- A soft silicone tube, 3 mm outside and 1.5 mm bore, rises from a cup's lid and then arches over. This part holds the straight length upright.
- Datum: the top of the lid's neck, z = 0.
- Lid: polypropylene, with a hole 4.6 mm across and 9.5 mm deep. A smaller hole below it grips the tube.
- The arch starts at z = 33.2. From there on, separate beads sit on the tube: 5.8 mm across, 1.45 mm thick, on a 3.3 mm pitch.
- A neighbouring block can come within 4.6 mm of the axis.
- The tube is threaded through by hand.
- Load: the tube's own spring, and a knock when it is wiped with alcohol.
- 60 a year.

A thin tube this long has to stay straight when it is knocked, so it is aluminium: bright 6061-T6 bar, turned and anodised.

The bore is 3.1 mm, which lets the silicone tube slide through. Over the full 42.2 mm that is nearly 14 diameters deep, so it is drilled from both ends. Sharp mouths could nick the soft tube as it is threaded and where it bends into the arch, so each has a 0.2 mm chamfer. The lower 9 mm is a 4.7 mm spigot, pressed by 0.1 mm into the lid's softer plastic, with a chamfer to start it.

Above the lid the guide is 5.8 mm across and 33.2 mm high, so it ends where the arch begins and keeps 1.7 mm from the neighbouring block. Nine grooves, 1.85 mm wide and 4.7 mm across at the bottom, repeat the spacing of the beads. The wall under them is still 0.8 mm.

The part in CadQuery (millimetres):

```python
"""Tube guide."""

import cadquery as cq

TUBE_D = 3
ARCH_Z = 31
GUIDE_TUBE_D = 4.7
BEAD_D = 5.8
BEAD_STEP = 3.3
BEAD_GAP = 1.85
GUIDE_SPIGOT_L = 9
BORE_CHAMFER = 0.2  # at both mouths, so that they don't nick the tube
CUP_Z = -20
NECK_TOP = 17.8
GUIDE_H = ARCH_Z - CUP_Z - NECK_TOP


def guide_grooves():
    return [GUIDE_H - k * BEAD_STEP for k in range(1, int(GUIDE_H / BEAD_STEP))]


def guide_profile():
    b, n, r, c = TUBE_D / 2 + 0.05, GUIDE_TUBE_D / 2, BEAD_D / 2, BORE_CHAMFER
    return [
        (b, c - GUIDE_SPIGOT_L),
        (b + c, -GUIDE_SPIGOT_L),
        (n - 0.3, -GUIDE_SPIGOT_L),
        (n, 0.3 - GUIDE_SPIGOT_L),
        (n, 0),
        (r, 0),
        (r, GUIDE_H - 0.3),
        (r - 0.3, GUIDE_H),
        (b + c, GUIDE_H),
        (b, GUIDE_H - c),
    ]


guide = cq.Workplane("XZ").polyline(guide_profile()).close().revolve(360, (0, 0), (0, 1))
for z in guide_grooves():
    groove = cq.Workplane("XY", origin=(0, 0, z)).circle(BEAD_D).circle(GUIDE_TUBE_D / 2).extrude(BEAD_GAP)
    guide = guide.cut(groove)

result = guide
```
